If the film breaks, an air cylinder throws the dancer's lever over. We need the post that carries the buffer which catches it, 20° either side of level.

Distances are from the rear face of the steel backplate, 25 mm thick, on which the post stands. Its axis is 87.5 mm from the dancer shaft's, and a bearing housing 80 mm across surrounds that shaft. The lever is a fork astride the buffer; its arms move between 64 and 79 mm from the plate. The buffer is a bought polyurethane ring, 50 mm outside, 17 mm bore and 25 mm long. It must stay on without glue.

An arm strikes the buffer 79 mm from the shaft. The blow is estimated at 200 N m, so 200 / 0.079 = 2.5 kN across the post; this is still to be tested. Dry indoor air. Twelve a year.

The post has to take a sideways blow of 2.5 kN about 71 mm from the plate, and hold a rubber ring there. At twelve a year it is turned from C45 bar and zinc-plated.

- **Foot:** an M12 thread enters the plate 16 mm, and the 30 mm body seats squarely on the face. The blow tips the body about its edge, so the thread pulls with 2.5 kN x 71 / 15 = 11.8 kN. In the 9.4 mm relief that is 170 N/mm², below the yield of C45.
- **Body:** it is 53 mm long. The buffer then covers 53 to 78 mm, which is 14 of the arm's 15 mm.
- **Buffer seat:** 17.5 mm across, so the 17 mm bore grips it. A 20 mm head, 3 mm long and chamfered, keeps the ring on; the ring is stretched over it.
- **Tightening:** a 6 mm cross hole, 40 mm from the plate, takes a tommy bar.

The model, in build123d:

```python
"""Dancer stop. Its axis lies along y; the backplate's rear face, from which the brief measures, is at y = 490 (BACK), and the body stands out toward +y."""

from build123d import *

WALL, WALL_T = 465, 25  # the backplate's front face and thickness
BACK = WALL + WALL_T
FINE, RELIEF = 1.5, 4  # pitch of the fine threads, and the width of the groove in which a thread ends
HOUSING_L = 100
HOUSING_0 = WALL - 12
HOUSING_1 = HOUSING_0 + HOUSING_L
LEVER_T = 15
DANCER_STOP_D = 30
BUFFER_BORE = 17
BUFFER_L = 25
BUFFER_0 = HOUSING_1 + LEVER_T - BUFFER_L
X = Vector(1, 0, 0)
Y = Vector(0, 1, 0)
CUT = Mode.SUBTRACT


def discs(spots, d):
    with BuildSketch(mode=Mode.PRIVATE) as sketch:
        with Locations(*spots):
            Circle(d / 2)
    return sketch.sketch


def outline(corners):
    """A polygon through (u, v), or (u, v, radius) where the corner is round."""
    points = [corner[:2] for corner in corners]
    if sum(a[0] * b[1] - a[1] * b[0] for a, b in zip(points, points[1:] + points[:1])) < 0:
        points.reverse()
    with BuildSketch(mode=Mode.PRIVATE) as sketch:
        Polygon(*points, align=None)
        for u, v, radius in (corner for corner in corners if len(corner) == 3):
            fillet(sketch.vertices().sort_by_distance((u, v, 0))[0], radius)
    return sketch.sketch


def across(axis):
    return Plane.YZ if axis == X else Plane.XZ if axis == Y else Plane.XY


def prism(axis, sketch, start, end, mode=Mode.ADD):
    """Extrudes a sketch along an axis."""
    extrude(sketch.moved(Pos(axis * min(start, end)) * across(axis).location), abs(end - start), dir=axis, mode=mode)


def holes(axis, spots, d, start, end):
    prism(axis, discs(spots, d), start, end, CUT)


def turned(axis, corners, mode=Mode.ADD):
    """Revolves the half section (diameter, station) or (diameter, station, radius) about an axis."""
    radial = Y if axis == X else X
    section = outline([(d / 2, *rest) for d, *rest in corners])
    revolve(section.moved(Plane((0, 0, 0), radial, radial.cross(axis)).location), Axis((0, 0, 0), axis), mode=mode)


def stepped(axis, start, steps, edge=0.5):
    """A shaft from start through rising steps of (diameter, end), chamfered at both ends."""
    corners, at = [], start
    for d, end in steps:
        corners += [(d, at), (d, end)]
        at = end
    first, last = steps[0][0], steps[-1][0]
    turned(axis, [(0, start), (first - 2 * edge, start), (first, start + edge), *corners[1:-1], (last, at - edge), (last - 2 * edge, at), (0, at)])


def relief(d, end, pitch=FINE):
    """The step of a shaft in which its thread runs out."""
    return round(d - 1.5 * pitch, 1), end


COARSE = {3: 0.5, 4: 0.7, 5: 0.8, 6: 1, 8: 1.25, 10: 1.5, 12: 1.75, 16: 2, 20: 2.5}

with BuildPart() as stop:
    stepped(Y, BACK - 16, [(12, BACK - RELIEF), relief(12, BACK, COARSE[12]), (DANCER_STOP_D, BUFFER_0),
                           (BUFFER_BORE + 0.5, BUFFER_0 + BUFFER_L), (BUFFER_BORE + 3, BUFFER_0 + BUFFER_L + 3)], 1)
    holes(X, [(BACK + 40, 0)], 6, -DANCER_STOP_D, DANCER_STOP_D)  # for a tommy bar

result = stop.part
```
